We need the body that carries everything on a 23 g indoor quadcopter, 300,000 a year. Datum: craft's centre on the floor, +y forward, mm.

Four motors, 6 diameter by 15 long, stand at x, y = ±23.75 with bases at z 3. Their 31.4 propellers, blades at z 18.5 to 21.5, need guarding sideways. Two 0.5 leads run from each motor's base to the board near (±13.1, ±5.75). The board's underside is at z 18.5, its 1.8 holes 18.03 out on both axes. Two 1.1 supply leads pass x ±1.3, y -25.4, z 19.6 and get tugged.

The canopy grips 1.3 round pins at z 17: along ±x at 20.8 to 21.8, along +y at 20.7 to 21.7. Its tail rests at (0, -25.4, 20.6). A cell 15 wide, 23 long, 7 high (7.6 swollen) enters from the rear, centred at y 1.8.

Worst load: a level 1 m fall.

The fall decides the material. PP bends far before it breaks, and one injection moulding leaves no joints to open. All features open up and down, so the mould needs no slides.

Each duct is 33.5 mm inside, about 1 mm clear of the blades, with a 0.8 mm wall and a rounded lip. Three struts, 2.2 mm wide and 2.2 to 1.8 mm deep, spring between duct and motor socket; the socket is also the foot. I expect their roots to pass PP's yield in a 1 m fall, so that needs testing.

A closed ring, 5.95 narrowing to 5.89 mm, grips each can; three legs below steady it over a ledge at z 3. A hook under one strut holds the leads.

The cradle gives the cell 0.3 mm each side and 0.6 mm above. Two tapered tongues with 1.8 mm barbs catch its rear edge. Board posts have 1.1 mm pilots for 1.4 mm screws. A comb with 0.95 mm slots pinches the supply leads, and its top carries the canopy's tail.

The model, in build123d:

```python
"""Frame."""

import functools
import math
from build123d import *

ARM = 23.75  # each shaft from both middle planes
ROTORS = {"front left": (-1, 1, 61), "front right": (1, 1, 31), "rear right": (1, -1, 89), "rear left": (-1, -1, 16)}  # side, end, blade angle
LEAD_IN = 0.3  # chamfer at the mouths of bores and pilot holes
DUCT_R, THROAT_R = 18.75, 16.75
DUCT_BOTTOM, DUCT_TOP, DUCT_WALL, DUCT_DRAFT = 15, 24, 0.8, 0.1
BELL_W, BELL_H, BELL_R, BELL_TOP_R = 0.85, 1.8, 3, 0.8  # the inlet's flare
LIP_H, LIP_TOP_R, LIP_UNDER_R, LIP_ROOT_R = 1, 0.6, 0.4, 1.5
RIM_Z = DUCT_TOP - 0.7  # the widest line of the lip
STRUTS, STRUT_W, STRUT_EDGE = 3, 2.2, 0.25
STRUT_H, STRUT_END_H = 2.2, 1.8  # at the socket and at the duct: the struts are the landing springs, and give 2 mm in a fall of 1 m
STRUT_TOP = DUCT_BOTTOM + STRUT_H
STRUT_END = THROAT_R + DUCT_WALL / 3
LEAD_STRUT = 240  # direction of the strut that carries the leads, in the front right duct
MARK_D, MARK_AT, MARK_DEPTH = 1.8, 14.8, 0.1  # ejector marks
EYE, EYE_ROUND = [(2.3, 0), (9.85, 0), (9, 2.9), (4.3, 2.9), (2.3, 2.2)], 0.7  # the widened strut round the hook's window
WINDOW_FROM, WINDOW_TO, WINDOW_BACK, WINDOW_SIDE, WINDOW_ROUND = 5, 7.4, -0.4, 2.2, 0.3
HOOK_W, HOOK_TIP = 1.6, 1.75
HOOK_GAP, HOOK_T, HOOK_NIB = 0.8, 0.7, 0.35
KEEL_FULL, KEEL_END = 7.6, 12  # the hook's back runs on as a keel, which gives the strut back what the window takes
SOCKET_R = 3.9
GRIP_BORE = 5.95  # at the mouth, for the 6 mm can of a 615 motor: the closed ring, 5.89 at its foot, holds it with 70 N, and half of that once relaxed
LEG_BORE = 5.7  # the bore closes in by its draft, so that each of the three legs under the ring bends out up to 0.15 and steadies the can
SEAT_Z, LEDGE_R, SOCKET_DRAFT = 3, 2.3, 0.13
FOOT_R, FOOT_T, FOOT_ROUND, FOOT_INNER = 2.3, 1, 1, 1.4
SLOT_W, SLOT_TOP, SLOT_FROM, SLOT_ROUND, SLOT_DRAFT = 3.2, 13.2, 1.5, 1, 0.6
RAIL_X, RAIL_T, BRIDGE_X, REAR_BAR_Y = 8.6, 1.2, (15.2, 18.3), -25.4
DECK_Z, DECK_T, RIB_T, RIB_DRAFT, SHUT_OFF, WELL_HALF = 17, 0.8, 1, 0.6, 3, 27
GUSSET_FOOT = 1.2  # the slope that eases each rib into its gusset
GUSSET_R = DUCT_R + (RIM_Z - DECK_Z - GUSSET_FOOT) * math.tan(math.radians(SHUT_OFF))
WELL_R, BRIDGE_R = GUSSET_R + GUSSET_FOOT, DUCT_R + 0.35
MOUNT = 25.5 / math.sqrt(2)  # the standard 25.5 mm square of such boards, turned 45 degrees
POSTS = [(MOUNT, 0), (0, MOUNT), (-MOUNT, 0), (0, -MOUNT)]
POST_D, PILOT_D, BOARD_Z = 3.2, 1.1, 18.5
PEG_D, PEG_TIP, PEG_CHAMFER = 1.3, 23, 0.2
NOSE_PEG_TIP, SHOULDER_D, SHOULDER_END = 22.2, 2.2, 20.45  # each peg stands on a shoulder that ends just short of the canopy
COMB_W, COMB_TOP, COMB_SLOT, COMB_Z = 6, 20.6, 0.95, 19.6  # on the rear bar: its two slots pinch the supply leads and keep a pull off their solder
CELL_W, CELL_L, CELL_H, CELL_EDGE = 15, 23, 7, 1.2  # the 150 mAh pack over all, its protection circuit included
CELL_Y = 1.8  # the cell lies forward of the middle, against the weight of plug and tail
CELL_PLAY, CELL_SWELL = 0.3, 0.6  # room at each side of a new cell, and over it
CELL_Z, CELL_REAR = DUCT_BOTTOM - CELL_SWELL - CELL_H, CELL_Y - CELL_L / 2
WAY_HALF, RAIL_OUT = CELL_W / 2 + CELL_PLAY, RAIL_X + RAIL_T / 2
FRONT_RIB_Y, ROOF_RIB_Y, REAR_RIB_Y = 13.8, 6.8, -13.4  # before, over and behind the cell
ROOF_X = 3  # two lengthwise ribs are the roof that the cell slides along
RIB_CLEAR, WAY_OVER = 0.7, 0.1  # strap and tongues keep clear of the ribs in plan, so that the mould forms them from above
STOP_X = 5.5  # the two front stops leave a gap, through which a fingertip pushes the cell out
MOUTH_FROM, MOUTH_L, MOUTH_FLARE = 0, 3.4, 27  # the side walls open by 1.5 toward the rear, and leave the cell's tail free to pinch
STRAP_W, STRAP_T = 4.4, 0.7
TONGUE_X, TONGUE_T, TONGUE_END_T, TONGUE_END, TONGUE_CORNER = 5, 2.2, 1.3, -12.6, 0.9  # a fingertip passes between the two tongues
TONGUE_ROOT, STRAP_Y = ROOF_RIB_Y - RIB_CLEAR, ROOF_RIB_Y + RIB_CLEAR + STRAP_W / 2
BARB_H, BARB_LAND, BARB_ROUND, BARB_LEAD, BARB_RAMP = 1.8, 0.4, 0.4, 30, 55  # the cell goes in over the lead and out over the ramp, at about 5 N
SUPPLY_PAD = (1.3, -13.3)
SUPPLY_D = 1.1
OVER = 1  # how far a cutting or joining body runs past what it meets
FORWARD = (0, 1, 0)
ON_FLOOR = (Align.CENTER, Align.CENTER, Align.MIN)


def polar(radius, angle):
    return radius * math.cos(math.radians(angle)), radius * math.sin(math.radians(angle))


def turned(points):
    """The solid that an outline of (radius, z) sweeps about z."""
    with BuildPart() as solid:
        with BuildSketch(Plane.XZ):
            Polygon(*points, align=None)
        revolve(axis=Axis.Z)
    return solid.part


DUCT_PLACES = [(side * ARM, end * ARM) for side, end, _ in ROTORS.values()]


def duct_core(bottom):
    """All that lies inside the middle of a duct's wall."""
    return turned([(0, bottom), (STRUT_END, bottom), (STRUT_END + DUCT_DRAFT, DUCT_TOP - BELL_H), (DUCT_R - LIP_TOP_R, RIM_Z + DUCT_DRAFT), (0, RIM_Z + DUCT_DRAFT)])


def socket_bore():
    """The motor's room: lead-in, the ring's grip, the legs, the ledge, and the hollow of the foot."""
    grip = GRIP_BORE / 2
    return turned([(0, FOOT_T), (FOOT_INNER, FOOT_T), (LEDGE_R, SEAT_Z), (LEG_BORE / 2, SEAT_Z), (grip, STRUT_TOP - 2 * LEAD_IN), (grip + LEAD_IN, STRUT_TOP), (0, STRUT_TOP)])


def socket_slot():
    """One of the three openings between a socket's legs, facing +x."""
    with BuildPart() as slot:
        with BuildSketch(Plane.YZ.offset(SLOT_FROM)) as side:
            Trapezoid(SLOT_W, SLOT_TOP, 90 - SLOT_DRAFT, align=(Align.CENTER, Align.MIN))
            fillet(side.vertices().group_by(Axis.Y)[-1], SLOT_ROUND)
        extrude(amount=SOCKET_R)
    return slot.part


def hook_window():
    """The window over a wire hook, with its strut along x."""
    with BuildPart() as window:
        with BuildSketch(Plane.XY.offset(DUCT_BOTTOM - HOOK_GAP)):
            with Locations((WINDOW_FROM, WINDOW_BACK)):
                RectangleRounded(WINDOW_TO - WINDOW_FROM, WINDOW_SIDE - WINDOW_BACK, WINDOW_ROUND, align=Align.MIN)
        extrude(amount=HOOK_GAP + STRUT_H)
    return window.part


def strut_height(radius):
    return STRUT_H + (STRUT_END_H - STRUT_H) * (radius - LEDGE_R) / (STRUT_END - LEDGE_R)


def strut():
    """A strut along x, deepest at the socket, where it bends most."""
    with BuildPart() as beam:
        for radius in (LEDGE_R, STRUT_END):
            with BuildSketch(Plane.YZ.offset(radius)) as section:
                with Locations((0, DUCT_BOTTOM)):
                    Rectangle(STRUT_W, strut_height(radius), align=(Align.CENTER, Align.MIN))
                chamfer(section.vertices().group_by(Axis.Y)[-1], STRUT_EDGE)
        loft(ruled=True)
        with Locations((MARK_AT, 0, DUCT_BOTTOM + strut_height(MARK_AT) - MARK_DEPTH)):
            Cylinder(MARK_D / 2, STRUT_H, align=ON_FLOOR, mode=Mode.SUBTRACT)
    return beam.part


def lead_eye():
    """The widened root of the lead strut, along x."""
    with BuildPart() as eye:
        with BuildSketch(Plane.XY.offset(DUCT_BOTTOM)) as plan:
            Polygon(*EYE, align=None)
            fillet(plan.vertices().group_by(Axis.Y)[-1], EYE_ROUND)
        extrude(amount=STRUT_H)
        split(bisect_by=Plane((LEDGE_R, 0, STRUT_TOP), z_dir=(STRUT_H - STRUT_END_H, 0, STRUT_END - LEDGE_R)), keep=Keep.BOTTOM)
    return eye.part


def wire_hook():
    """The hook under the window and the keel that it hangs on, with its strut along x."""
    floor, back = DUCT_BOTTOM - HOOK_GAP, -STRUT_W / 2
    with BuildPart() as hook:
        with BuildSketch(Plane.YZ.offset((WINDOW_FROM + WINDOW_TO) / 2)):
            Polygon((back, DUCT_BOTTOM), (back, floor - HOOK_T), (HOOK_TIP, floor - HOOK_T), (HOOK_TIP, floor), (HOOK_TIP - HOOK_NIB, floor + HOOK_NIB),
                    (HOOK_TIP - 2 * HOOK_NIB, floor), (WINDOW_BACK, floor), (WINDOW_BACK, DUCT_BOTTOM), align=None)
        extrude(amount=HOOK_W / 2, both=True)
        with BuildSketch(Plane.XZ.offset(-back)):
            Polygon((LEDGE_R, DUCT_BOTTOM), (LEDGE_R, floor - HOOK_T), (KEEL_FULL, floor - HOOK_T), (KEEL_END, DUCT_BOTTOM), align=None)
        extrude(amount=WINDOW_BACK - back, dir=FORWARD)
    return hook.part


def duct():
    """The front right duct about its own axis, with struts, motor socket and wire hook."""
    beam, bore, slots, window, eye, hook = strut(), socket_bore(), socket_slot(), hook_window(), lead_eye(), wire_hook()
    with BuildPart() as unit:
        with PolarLocations(0, STRUTS):
            add(beam)
        with Locations(Rot(0, 0, LEAD_STRUT)):
            add(eye)
            add(window, mode=Mode.SUBTRACT)
            add(hook)

        # the wall and its bell-mouthed lip
        outside = THROAT_R + DUCT_WALL
        with BuildSketch(Plane.XZ) as wall:
            corners = {(THROAT_R, DUCT_TOP - BELL_H): BELL_R, (THROAT_R + BELL_W, DUCT_TOP): BELL_TOP_R, (DUCT_R, DUCT_TOP): LIP_TOP_R,
                       (DUCT_R, DUCT_TOP - LIP_H): LIP_UNDER_R, (outside, DUCT_TOP - BELL_H - LIP_H / 2): LIP_ROOT_R}  # corner: its radius
            Polygon((THROAT_R - DUCT_DRAFT, DUCT_BOTTOM), *corners, (outside - DUCT_DRAFT, DUCT_BOTTOM), align=None)
            for corner, radius in corners.items():
                fillet(wall.vertices().sort_by_distance((*corner, 0))[0], radius)
        revolve(axis=Axis.Z)

        # the socket: a ring on three legs that close into a foot
        with BuildSketch(Plane.XZ) as socket:
            Polygon((0, 0), (FOOT_R, 0), (SOCKET_R - SOCKET_DRAFT, SEAT_Z - FOOT_T), (SOCKET_R, DUCT_BOTTOM), (SOCKET_R, STRUT_TOP), (0, STRUT_TOP), align=None)
            fillet(socket.vertices().filter_by(lambda v: v.X > 0 and v.Y < SEAT_Z), FOOT_ROUND)
        revolve(axis=Axis.Z)
        add(bore, mode=Mode.SUBTRACT)
        with PolarLocations(0, STRUTS):
            add(slots, mode=Mode.SUBTRACT)
    return unit.part


def well():
    """The open room between the ducts, above the ribs."""
    round_duct = turned([(0, DECK_Z), (WELL_R, DECK_Z), (GUSSET_R, DECK_Z + GUSSET_FOOT), (DUCT_R, RIM_Z), (0, RIM_Z)])
    with BuildPart() as room:
        with BuildSketch(Plane.XY.offset(DECK_Z)):
            Rectangle(2 * WELL_HALF, 2 * WELL_HALF)
        extrude(amount=RIM_Z - DECK_Z, taper=-SHUT_OFF)
        with Locations(DUCT_PLACES):
            add(round_duct, mode=Mode.SUBTRACT)
    return room.part


def cell_way(rear, front, inner=None):
    """The room that the cell passes through between two places in y, open at the top: its whole width, or what lies right of inner."""
    lean = (RIM_Z - CELL_Z) * math.tan(math.radians(RIB_DRAFT))
    left = -WAY_HALF if inner is None else inner
    with BuildPart() as room:
        with BuildSketch(Plane.XZ.offset(-rear + WAY_OVER)):
            Polygon((left, CELL_Z), (WAY_HALF, CELL_Z), (WAY_HALF + lean, RIM_Z), (left - lean, RIM_Z), align=None)
        extrude(amount=front - rear + 2 * WAY_OVER, dir=FORWARD)
    return room.part


def cell_ways():
    """The rooms over the strap and over both tongues."""
    over_tongue = cell_way(TONGUE_END, TONGUE_ROOT, TONGUE_X - WAY_OVER)
    return [cell_way(STRAP_Y - STRAP_W / 2, STRAP_Y + STRAP_W / 2), over_tongue, over_tongue.mirror(Plane.YZ)]


def cradle_side():
    """The right-hand side of the cradle, before the cell's way is cut: wall, front stop, flared mouth and the root of the tongue."""
    floor, front = CELL_Z - STRAP_T, FRONT_RIB_Y + RAIL_T / 2
    wall = rib(RAIL_X, (MOUTH_FROM + front) / 2, RAIL_T, front - MOUTH_FROM, bottom=floor)
    stop = rib((STOP_X + RAIL_OUT) / 2, FRONT_RIB_Y, RAIL_OUT - STOP_X, RAIL_T, bottom=floor)
    root = rib((TONGUE_X + RAIL_OUT) / 2, (MOUTH_FROM + TONGUE_ROOT) / 2, RAIL_OUT - TONGUE_X, TONGUE_ROOT - MOUTH_FROM, bottom=CELL_Z - TONGUE_T)
    flare = rib(RAIL_T / 2, (OVER - MOUTH_L) / 2, RAIL_T, MOUTH_L + OVER, bottom=CELL_Z)
    with BuildPart() as side:
        add([wall, stop, root])
        with Locations(Location((WAY_HALF - WAY_OVER, MOUTH_FROM), MOUTH_FLARE)):
            add(flare)
    return side.part


def cell_tongue():
    """The right-hand catch under the cell. Its barb touches the pouch's rounded edge and keeps the cell against the stops."""
    root, top = (MOUTH_FROM + TONGUE_ROOT) / 2, CELL_Z + BARB_H
    foot = CELL_REAR + CELL_EDGE * (1 - math.tan(math.radians(BARB_RAMP / 2)))
    crest = foot - BARB_H / math.tan(math.radians(BARB_RAMP))
    lead_end = top - (crest - BARB_LAND - TONGUE_END) * math.tan(math.radians(BARB_LEAD))
    with BuildPart() as tongue:
        with BuildSketch(Plane.YZ.offset(TONGUE_X)) as side:
            Polygon((root, CELL_Z), (foot, CELL_Z), (crest, top), (crest - BARB_LAND, top), (TONGUE_END, lead_end), (TONGUE_END, CELL_Z - TONGUE_END_T / 2),
                    (foot, CELL_Z - TONGUE_END_T), (MOUTH_FROM, CELL_Z - TONGUE_T), (root, CELL_Z - TONGUE_T), align=None)
            fillet(side.vertices().group_by(Axis.Y)[-1], BARB_ROUND)
        extrude(amount=WAY_HALF - TONGUE_X, dir=(1, 0, 0))
        split(bisect_by=Plane((TONGUE_X + TONGUE_CORNER, TONGUE_END, 0), z_dir=(1, 1, 0)))
    return tongue.part


def lead_comb():
    """The upstand on the rear bar, with a slot for each supply lead."""
    with BuildPart() as comb:
        with BuildSketch(Plane.XY.offset(DECK_Z)):
            with Locations((0, REAR_BAR_Y)):
                Rectangle(COMB_W, RAIL_T)
        extrude(amount=COMB_TOP - DECK_Z, taper=RIB_DRAFT)
        with BuildSketch(Plane.XZ.offset(-REAR_BAR_Y)):
            with Locations([(side * SUPPLY_PAD[0], COMB_TOP) for side in (-1, 1)]):
                SlotCenterToCenter(2 * (COMB_TOP - COMB_Z), COMB_SLOT, rotation=90)
                Rectangle(SUPPLY_D, SUPPLY_D, rotation=45)  # lead-in
        extrude(amount=RAIL_T, both=True, mode=Mode.SUBTRACT)
    return comb.part


def rib(x, y, length, width, top=RIM_Z, bottom=DUCT_BOTTOM, draft=RIB_DRAFT):
    """An upright wall that narrows downward."""
    with BuildPart() as wall:
        with BuildSketch(Plane.XY.offset(top)):
            with Locations((x, y)):
                Rectangle(length, width)
        extrude(amount=bottom - top, taper=draft)
    return wall.part


@functools.cache
def make_frame():
    one_duct, inside, open_room, ways = duct(), duct_core(DUCT_BOTTOM - OVER), well(), cell_ways()
    right_side, right_tongue, comb = cradle_side(), cell_tongue(), lead_comb()
    # ribs from duct to duct; they rise under the lips as gussets
    ties = [rib(side * RAIL_X, 0, RAIL_T, 2 * MOUNT) for side in (-1, 1)]
    ties += [rib(side * x, 0, RIB_T, ARM) for side in (-1, 1) for x in BRIDGE_X]
    ties += [rib(0, y, 2 * RAIL_X - RAIL_T, RIB_T) for y in (MOUNT, REAR_BAR_Y)]
    ties += [rib(0, FRONT_RIB_Y, 2 * RAIL_X, RAIL_T), rib(0, REAR_RIB_Y, 2 * RAIL_X, RIB_T)]
    # ribs over the cell and out to the posts
    bars = [rib(0, ROOF_RIB_Y, 2 * RAIL_X, RIB_T, DECK_Z)]
    bars += [rib(side * ROOF_X, (ROOF_RIB_Y + REAR_RIB_Y) / 2, RIB_T, ROOF_RIB_Y - REAR_RIB_Y, DECK_Z) for side in (-1, 1)]
    bars += [rib(side * (RAIL_X + MOUNT) / 2, 0, MOUNT - RAIL_X, RIB_T, DECK_Z) for side in (-1, 1)]
    bars += [rib(0, (a + b) / 2, RIB_T, a - b, DECK_Z) for a, b in ((MOUNT, FRONT_RIB_Y), (REAR_RIB_Y, REAR_BAR_Y))]
    cradle = [right_side, right_side.mirror(Plane.YZ), rib(0, STRAP_Y, 2 * RAIL_OUT, STRAP_W, bottom=CELL_Z - STRAP_T)]
    with BuildPart() as frame:
        with Locations((ARM, ARM)):
            add(one_duct)
        mirror(about=Plane.YZ)
        mirror(about=Plane.XZ)
        with BuildPart():
            add(ties + bars + cradle)

            # side bridges
            with BuildSketch(Plane.XY.offset(DECK_Z - DECK_T)):
                with GridLocations(sum(BRIDGE_X), 0, 2, 1):
                    Rectangle(BRIDGE_X[1] - BRIDGE_X[0], ARM)
                with Locations(DUCT_PLACES):
                    Circle(BRIDGE_R, mode=Mode.SUBTRACT)
            extrude(amount=DECK_T + GUSSET_FOOT)
            add(open_room, mode=Mode.SUBTRACT)
            with Locations(DUCT_PLACES):
                add(inside, mode=Mode.SUBTRACT)

            # the cell's way, the tongues that keep it against the stops, and the comb for the leads
            add(ways, mode=Mode.SUBTRACT)
            add([right_tongue, right_tongue.mirror(Plane.YZ), comb])

            # canopy pegs
            for tip, angle in ((PEG_TIP, 0), (NOSE_PEG_TIP, 90), (PEG_TIP, 180)):
                with BuildPart(Plane((0, 0, DECK_Z), z_dir=(*polar(1, angle), 0)).offset(MOUNT)) as peg:
                    Cylinder(PEG_D / 2, tip - MOUNT, align=ON_FLOOR)
                    chamfer(peg.edges().filter_by(GeomType.CIRCLE).sort_by_distance((0, 0, DECK_Z))[-1], PEG_CHAMFER)
                    Cylinder(SHOULDER_D / 2, SHOULDER_END - MOUNT, align=ON_FLOOR)

            # board posts
            with Locations([(x, y, DUCT_BOTTOM) for x, y in POSTS]):
                Cylinder(POST_D / 2, BOARD_Z - DUCT_BOTTOM, align=ON_FLOOR)
            with Locations([(x, y, BOARD_Z) for x, y in POSTS]):
                CounterSinkHole(PILOT_D / 2, PILOT_D / 2 + LEAD_IN, BOARD_Z - DUCT_BOTTOM, 90)
    return frame.part


result = make_frame()
```
